Top and bottom of a rover's computer crate are each closed by one of these parts, so two are needed a year. From the middle of the base plate under the crate (x across, y rearward), it lies between side walls 432 mm apart, starts at the front wall at y = −182 mm, and is screwed to two 10 mm thick rails centred at y = 10.4 and 176 mm with M4 threads at x = ±150 mm; the top one lies on its rails, the bottom one under them. Air leaves the bottom through 116 × 98 mm at (0, 81) and 86 × 98 mm at (±148, 81); foam carries the crate's 13 kg from below, and four M8 bolts at x = ±82 mm, y = −168 and 113 mm hold it down, the two on one side pulling with 62 N together in a 1 g side jolt.

The foam takes the weight, so the sheet only closes the crate, ties the rails together and passes the bolts' pull. I laser-cut it from 1.5 mm aluminium 5052-H32, 431 × 362 mm, which leaves 0.5 mm at each side wall.

The pattern is symmetrical from left to right, so one cutting file serves top and bottom. Three windows at the rear pass the air. Three more in front, 116 × 140 mm, save weight.

The rear bolts sit on 47 mm strips between the rails. They pull the bottom sheet down off its rails, so it hangs from its M4 screws, whose two rows are 166 mm apart. The front bolts sit 173 mm ahead of the nearest rail, where the sheet gives like a spring, so I let the rear bolt on a side take the whole 62 N. That gives 2.4 N m, or about 170 MPa beside the 9 mm hole, against about 190. Under the rear rail, the 50 mm of sheet between the screws bends with 2.0 N m, or about 110 MPa.

The rear edge ends 1 mm inside the rail's face. That leaves only 1.75 mm of metal outside the two rear screw holes, which I accept because the screws' 7.6 mm heads still lie wholly on the sheet, and the one nearer the pulling bolt carries only 30 N.

The model, in build123d:

```python
"""Crate sheet, drawn as the bottom one. z runs up from the underside of the base plate, which is 11 below the sheet."""

from collections import namedtuple
from build123d import *

Z = Vector(0, 0, 1)
CLEARANCE = {2.5: 2.9, 3: 3.4, 4: 4.5, 5: 5.5, 6: 6.6, 8: 9, 10: 11}  # ISO 273, medium
CAP, BUTTON, SUNK = "ISO4762", "ISO7380", "ISO10642"  # cap screws are class 12.9; every screw without a lock nut goes in with threadlocker
FITTED = "ISO7379"
Screws = namedtuple("Screws", "kind d length grip spots nuts", defaults=[False])  # grip: what lies between head and thread


def facing(way, *points):
    """Places on a face that looks that way."""
    return [Plane(point, z_dir=way).location for point in points]


def both(*values):
    return [sign * value for value in values for sign in (-1, 1)]


def row(count, step, middle=0):
    return [middle + step * (k - (count - 1) / 2) for k in range(count)]


LEVER_L = 230
ROLL_Z = 260  # roll axes above the middle axle
ROLL_UP = ROLL_Z - LEVER_L  # and above the lever's pivot
BLOCK_H = 90
BLOCK_TOP = ROLL_UP + BLOCK_H / 2
SUPPORT_T = 8
SUPPORT_Y = (-215, 66)
SUPPORT_TOP = BLOCK_TOP + SUPPORT_T
SUPPORT_POINTS = [(x, y) for x in both(82) for y in SUPPORT_Y]
RACK_LIFT = 45
RACK = Pos(0, -47, SUPPORT_TOP + RACK_LIFT)
RACK_PLATE_T = 3
MAT_T = 8
FLOOR_VENTS = [((116, 98), (0, 81))] + [((86, 98), (x, 81)) for x in both(148)]
CRATE_W = 432
CRATE_FROM = -182
CRATE_TO = 190
CRATE_H = 322
CRATE_SHEET_T = 1.5
CRATE_FOOT = RACK_PLATE_T + MAT_T
CRATE_MID = CRATE_FOOT + CRATE_H / 2
RAIL_T = 10
CRATE_DEPTH = 175.6
RAIL_Y = (CRATE_TO - 14, CRATE_TO - 14 + RAIL_T - CRATE_DEPTH)
SHEET_SCREWS = Screws(BUTTON, 4, 10, CRATE_SHEET_T, [spot for way in both(1) for spot in facing(Z * way, *[(x, y, CRATE_MID + way * CRATE_H / 2) for x in both(150) for y in RAIL_Y])])
RACK_BOLTS = Screws(CAP, 8, 80, RACK_LIFT + SUPPORT_T + CRATE_FOOT + CRATE_SHEET_T, [RACK.inverse() * spot for spot in facing(Z, *[(x, y, SUPPORT_TOP + RACK_LIFT + CRATE_FOOT + CRATE_SHEET_T) for x, y in SUPPORT_POINTS])], True)
DOWN = (Align.CENTER, Align.CENTER, Align.MAX)


def drill(d, spots, depth):
    with Locations(*spots):
        Cylinder(d / 2, depth, align=DOWN, mode=Mode.SUBTRACT)


def clearance_holes(*sets):
    for screws in sets:
        drill(screws.d + 2 if screws.kind == FITTED else CLEARANCE[screws.d], screws.spots, screws.grip)
        if screws.kind == SUNK:
            with Locations(*screws.spots):
                Cone(screws.d / 2, 1.12 * screws.d, 0.62 * screws.d, align=DOWN, mode=Mode.SUBTRACT)


def plate(size, at=(0, 0, 0), radius=2):
    """A flat rectangle with round corners, its underside at at."""
    with BuildSketch(Plane(at)) as shape:
        RectangleRounded(size[0], size[1], radius)
    extrude(shape.sketch, amount=size[2])


def windows(t, z, *cuts, radius=12):
    """Cuts through a plate whose underside is at z; each is a size and a middle."""
    with BuildSketch(Plane.XY.offset(z)) as shapes:
        for size, at in cuts:
            with Locations(at):
                RectangleRounded(*size, radius)
    extrude(shapes.sketch, amount=t, mode=Mode.SUBTRACT)


with BuildPart() as sheet:
    plate((CRATE_W - 1, CRATE_TO - CRATE_FROM - 10, CRATE_SHEET_T), (0, (CRATE_FROM + CRATE_TO) / 2 - 5, CRATE_FOOT))
    windows(CRATE_SHEET_T, CRATE_FOOT, *[((116, 140), (x, -74)) for x in row(3, 136)], *FLOOR_VENTS)
    clearance_holes(SHEET_SCREWS, RACK_BOLTS)

result = sheet.part
```
